When the crew of an air-powered vehicle opens its hand vent, the air should leave below the deck, away from their faces. Measure from the vehicle's centreline at floor level: x outward, y across, z up. The vent's socket, for 1/4 inch (6.35 mm) tube, opens downward with its floor at (180, 37, 282). A manifold block fills x 158 to 205, y ±18. Two frame posts leave a 9 mm gap, centred on y = 0, at x = 276. The deck lies between z 148 and 164, with an inner corner of its outline at x = 277, y = 0. A vent cap covers the last 12 mm of tube and has to hang below the deck. Tank pressure is up to 22.8 MPa. One is made a year.

The post gap rules the route: 9 mm for a 6.35 mm tube, so it must pass exactly on y = 0, with 1.3 mm on each side. From the valve the tube drops to z = 200, above the deck, and slants across to (256, 0). A 26° bend straightens it there, before it reaches the gap. That slant clears the manifold block's corner by 3 mm.

At x = 288 it turns down outside the deck, about 6 mm from its edges, and ends at z = 134. The cap's top is then at 146, just under the deck. All three bends have a 12 mm radius, so one former makes them.

The tube is 304 stainless with a 0.9 mm wall. Even a blocked cap at full tank pressure gives only about 71 MPa of hoop stress.

The model, in CadQuery:

```python
"""Drain tube. Leads the vent's air out between two inner posts, and down past the deck."""

import cadquery as cq

INCH = 25.4
G1_8 = (9.728, INCH / 28)
G1_4 = (13.157, INCH / 19)
G1 = (33.249, INCH / 11)
LOCKNUT = {G1_8: (14, 6), G1_4: (19, 8), G1: (41, 11)}  # of an adjustable stud (ISO 1179-3), with its washer and retaining ring: across flats, height
RAISED = {size: height + 1 for size, (_, height) in LOCKNUT.items()}  # from a port's face to the shoulder of such a stud
SMALL_TUBE = INCH / 4
SMALL_WALL = 0.9
SKIN_T, CORE_T = 0.5, 15
DECK_T = CORE_T + 2 * SKIN_T
BELLY = 148
FLOOR = BELLY + DECK_T
SERVICE_T = 36
VENT_Z = 134
PILOT_AT = 180
VENT_R = 12
VENT_END = 134
VENT_AXIS, VENT_SOCKET, DRAIN_Z, DRAIN_TURN, DRAIN_OUT = 12, 16, 200, 256, 288

DRAIN_FROM = (PILOT_AT, SERVICE_T / 2 + RAISED[G1_8] + VENT_AXIS)
DRAIN_PATH = [(*DRAIN_FROM, FLOOR + VENT_Z - VENT_SOCKET), (*DRAIN_FROM, DRAIN_Z), (DRAIN_TURN, 0, DRAIN_Z), (DRAIN_OUT, 0, DRAIN_Z), (DRAIN_OUT, 0, VENT_END)]
path = DRAIN_PATH
r = VENT_R
outside = SMALL_TUBE
bore = SMALL_TUBE - 2 * SMALL_WALL

middle = cq.Wire.makePolygon([cq.Vector(*point) for point in path]).fillet(r)
tube = (
    cq.Workplane(cq.Plane(origin=path[0], xDir=(1, 0, 0), normal=(0, 0, -1)))
    .circle(outside / 2)
    .circle(bore / 2)
    .sweep(middle)
)

result = tube
```
